An actuator's nut travels past two fixed limit switches and must press each one at its end of a 50 mm stroke. This part, carried by the nut, does the pressing.

- Bed on the nut: flat, 16 mm long, at least 6.2 mm wide. Two plastic pegs, 1.5 mm thick, stand 2.2 mm from its upper end and 1.4 mm either side of the middle.
- Switch cases: 5.8 mm wide, 2.2 mm above the bed. Play can change this by 0.35 mm either way.
- Buttons: they stand 0.85 mm out of a slot 2.6 mm wide, trip after 0.35 mm, and need about 1.5 N. They must not be driven below the case.
- At the trip point the lower button lies 11.55 mm from the bed's upper end, the upper one 7.45 mm. The nut may run on by 2 mm.
- Greased, -20 to 60 °C, no adjustment.
- 50,000 a year.

A rigid cam could miss the button or crush the switch: play moves the gap by 0.7 mm in all, and a button allows 0.5 mm. I use a bowed leaf of 0.1 mm stainless spring strip. Free, it stands 0.5 mm higher than on the switch, so it still touches with all the play against it.

The leaf is 5.6 mm wide, more than the 2.6 mm slot. It comes to rest on the case at both sides of the button and cannot push it deeper. Over a button at its trip point it bends at least 0.5 - 0.35 + 0.5 = 0.65 mm. At about 6 N/mm, to be tested, that gives 3.9 N against 1.5 N, and still 2 N if the switch trips 0.3 mm late.

The nut meets one switch going down and the other going up, so there is a 22° ramp on each side of a 1.2 mm flat crest. The crest lies 8.9 to 10.1 mm from the upper end, and each ramp trips its button about 1.45 mm before the crest arrives.

One end has two 1.6 mm holes for the pegs. The other is a free foot that slides as the bow flattens.

The part in OpenSCAD (millimetres):

```openscad
// Cam spring. As it sits on a switch. Its root is staked to the nut, and its foot slides.

$fn = 96;
eps = 0.01;

STRIP_X = 17.5;
STRIP_T = 0.8;
SWITCH_H = 6.5;
CAM_X = STRIP_X - STRIP_T - SWITCH_H;
BED_X = 8;
CAM_T = 0.1;
CAM_W = 5.6;
CAM_BEND = 0.5;
CAM_ANGLE = 22;
CAM_ROOT = 3.7;
CAM_FLAT = 1.2;
CAM_FOOT = 0.7;
CAM_PEGS = [[2.2, 1.4], [2.2, -1.4]];
CAM_RISE = CAM_X - BED_X - CAM_T;
CAM_RAMP = CAM_RISE / tan(CAM_ANGLE);
PEG_D = 1.5;

crest = CAM_ROOT + CAM_RAMP;
low = CAM_T / 2;
high = CAM_T / 2 + CAM_RISE;
foot = crest + CAM_FLAT + CAM_RAMP;
end = foot + CAM_FOOT;
margin = 2;

// The area under the middle of the leaf, with its bends rounded. It runs past both ends.
module under_leaf() {
    r = CAM_BEND + low;
    offset(r = r) offset(delta = -2 * r) offset(delta = r)
        offset(r = -r) offset(delta = r)
            polygon([
                [-margin, -margin],
                [-margin, low],
                [CAM_ROOT, low],
                [crest, high],
                [crest + CAM_FLAT, high],
                [foot, low],
                [end + margin, low],
                [end + margin, -margin]
            ]);
}

module leaf_profile() {
    intersection() {
        difference() {
            offset(delta = low) under_leaf();
            offset(delta = -low) under_leaf();
        }
        translate([0, -CAM_T]) square([end, high + margin]);
    }
}

difference() {
    rotate([90, 0, 0])
        linear_extrude(CAM_W, center = true)
            leaf_profile();
    for (p = CAM_PEGS)
        translate([p[0], p[1], -eps])
            cylinder(d = PEG_D + 0.1, h = CAM_T + 2 * eps);
}
```
